This piece runs in a curved channel round the upper arm and carries a robot's elbow and forearm. Datum: the ring's rear face on the limb's axis; x forward.

- Channel: x = 7.4 to 28, 64.7 to 74 mm radius. PTFE tape, 0.5 mm thick, goes on the slider's four running faces.
- Slot outward: x = 19 to 28. The ring ends at 80 mm radius.
- Inward, a groove from x = 7.4 to 13.7 reaches down to 57 mm radius. In it stand two stop posts, 9 mm thick, at 60 mm radius, 89° to each side. Swing: 75° each way.
- Elbow box: socket 13.4 x 36.4 mm, centred at 92.5 mm radius, from x = 65 to 83, with an M4 cross bolt at x = 74.
- Load: 9 N m, bending the overhanging part toward or away from the limb, plus 27 N.
- It must not jam when pushed off centre. 10 a year.

Jamming decides the head's length. I make it 88 mm long, about 40° to each side, so that a push off centre meets a long base. With tape on, 0.15 mm of play a side remains.

The neck is the weak place, because the slot allows only 9 mm. It is 8 mm thick and 36 wide, which gives 389 mm³, so 9 N m makes 23 MPa. Printed ABS bears about 35 MPa along its layers and half of that across them. So the piece is printed solid and on edge, with neck and plate lying along the layers, at the cost of supports.

Outside the ring the neck widens into a shoe that clears it by 0.8 mm, and a plate 13 x 36 mm runs forward to x = 83, filling the elbow's socket.

A 5 mm tooth on the head's inner side runs in the groove. Its flanks are cut at 45° to meet the round posts at 75°.

The model, in FreeCAD:

```python
"""Upper slider."""

from math import asin, cos, degrees, radians, sin, sqrt

import FreeCAD as App
import Part
from FreeCAD import Vector

UPPER_ARM = 280
SEAT, SLIDE, RUN, LEAD = 0.2, 0.3, 0.4, 0.6
CLEAR = {2.5: 2.9, 3: 3.4, 4: 4.5, 5: 5.5, 6: 6.6, 8: 9}
BOX_REAR = -63
ELBOW_BOLT = -72
RING_DEPTH, RING_WALL, RING_BAND = 30, 7, 6
RING_PLATE, RING_WEB, RING_FRONT = 5, 2.4, 4  # channel for the slider
UPPER_RING = dict(x=134, w=32, slot=9, inside=50, slider=-92.5, slider_t=13)
STOP_RISE, TOOTH_ANGLE = 10, 14
HEAD_H, HEAD_TIP, TOOTH_T, TAPE_T, GLIDE = 88, 2, 5, 0.5, 0.15  # the slider's head, its stop tooth, its PTFE tape and the play a side
STOP_BOSS = 9
SLIDER_H = 36
PX = Vector(1, 0, 0)
PY = Vector(0, 1, 0)


def sector(half, x0, x1, r0, r1):
    """A rectangle in x and radius, revolved about the limb's axis to that angle either side of -y."""
    c, s = cos(radians(half)), sin(radians(half))
    corners = [(x0, r0), (x1, r0), (x1, r1), (x0, r1), (x0, r0)]
    profile = Part.Face(Part.makePolygon([Vector(x, -r * c, r * s) for x, r in corners]))
    return profile.revolve(Vector(0, 0, 0), PX, 2 * half)


def ring_radii(ring):
    """Floor of the stop tooth's groove, stop bolts, roof of the channel, outside."""
    r = ring["inside"]
    return r + RING_WALL, r + STOP_RISE, r + RING_DEPTH - RING_BAND, r + RING_DEPTH


def head_section(ring, play):
    """Rear, front, inner and outer face of what runs in the channel with that play a side."""
    _, stop, roof, _ = ring_radii(ring)
    return RING_PLATE + RING_WEB + play, ring["w"] - RING_FRONT - play, stop + STOP_BOSS / 2 + SEAT + play, roof - play


def head(ring, play):
    """An arc of the channel, HEAD_H across its blunted tips."""
    half = degrees(asin((HEAD_H / 2 - HEAD_TIP) / head_section(ring, 0)[2]))
    w, d = 2 * ring["w"], 4 * ring["inside"]
    return sector(half, *head_section(ring, play)).common(Part.makeBox(2 * w, d, HEAD_H, Vector(-w, -d / 2, -HEAD_H / 2)))


def stem(ring):
    """What stands out of the head: the stop tooth, the neck through the ring's slot, and the shoe over its band."""
    (floor, stop, _, outside), (rear, front, inner, outer) = ring_radii(ring), head_section(ring, TAPE_T + GLIDE)
    neck, half, reach = ring["w"] - RING_FRONT - ring["slot"] + SLIDE, SLIDER_H / 2, ring["slider"] - ring["slider_t"] / 2
    corner = sqrt(2) * (stop * cos(radians(TOOTH_ANGLE + 45)) + STOP_BOSS / 2)  # the 45 degree faces meet the stop posts
    tooth = sector(30, rear, rear + TOOTH_T, floor + 2 * RUN, inner + 1)
    web = sector(30, neck, front, outer - 1, outside + 2 * RUN)
    band = sector(30, rear, front, outside + 2 * RUN, -ring["slider"])
    outline = [(-corner, 0), (-corner - half, half), (reach, half), (reach, -half), (-corner - half, -half), (-corner, 0)]
    prism = Part.Face(Part.makePolygon([Vector(0, y, z) for y, z in outline])).extrude(PX * ring["w"])
    return tooth.multiFuse([web, band]).common(prism)


ring = UPPER_RING
tip = UPPER_ARM + BOX_REAR
bolt = UPPER_ARM + ELBOW_BOLT

rear, half, arc, block = head_section(ring, TAPE_T + GLIDE)[0], SLIDER_H / 2, head(ring, TAPE_T + GLIDE), stem(ring)
plate_out = ring["slider"] - ring["slider_t"] / 2
plate_end = tip - ring["x"]

plate = Part.makeBox(plate_end - rear, ring["slider_t"], SLIDER_H, Vector(rear, plate_out, -half))
plate = plate.makeChamfer(LEAD, [e for e in plate.Edges if e.CenterOfMass.x > plate_end - 0.01])

shoe = arc.multiFuse([block, plate]).removeSplitter()
hole = Part.makeCylinder(CLEAR[4] / 2, ring["slider_t"] + 2, Vector(bolt - ring["x"], plate_out - 1, 0), PY)

result = shoe.cut(hole).removeSplitter()
Part.show(result)
```
